A drone's folding leg is latched by a small tension spring, and this part anchors one end of it. It sits on an M3 cap screw, between the 5.5 mm head and the end of a 5 mm steel sleeve. That sleeve runs in a slot 5.1 to 5.3 mm wide in a 2 mm plate, stands 0.1 to 0.2 mm proud of it, and must not slip through. The spring is 5.6 mm in diameter, of 0.6 mm wire, with end loops 4.4 mm inside; it pulls with 3 to 6 N, and its coils must not rub on the plate. Grass, dew and dust are normal. Yearly need: 1,200.

This is a small round part in a screw's clamping path, exposed to dew and rubbed by spring wire. Turned 303 stainless suits all three and needs no coating.

The post is 4.4 mm in diameter, to fill the spring's loop. A flange 7 mm wide and 0.8 mm thick rests on the sleeve's end. It overlaps the slot by at least 0.8 mm on each side, so the sleeve cannot slip through the plate.

Total length is 6.6 mm. Above the flange that leaves 5.8 mm for a 5.6 mm coil, which therefore hangs clear of the plate and below the screw's head. The 5.5 mm head is wider than the post and keeps the loop on, so no second flange is needed and the spring can be hooked on before the screw goes in. The bore is 3.1 mm, a close fit on the M3 screw.

CAD program (CadQuery, mm):

```python
"""Spring post."""

import cadquery as cq

PIVOT_HOLE = 3.1
SPRING_D = 5.6
SPRING_WIRE = 0.6
SPRING_POST_D, SPRING_POST_L, SPRING_FLANGE_D, SPRING_FLANGE = SPRING_D - 2 * SPRING_WIRE, 6.6, 7, 0.8

post = (
    cq.Workplane("XY")
    .circle(SPRING_FLANGE_D / 2)
    .extrude(SPRING_FLANGE)
    .union(cq.Workplane("XY").circle(SPRING_POST_D / 2).extrude(SPRING_POST_L))
    .cut(cq.Workplane("XY").circle(PIVOT_HOLE / 2).extrude(SPRING_POST_L))
)

result = post
```
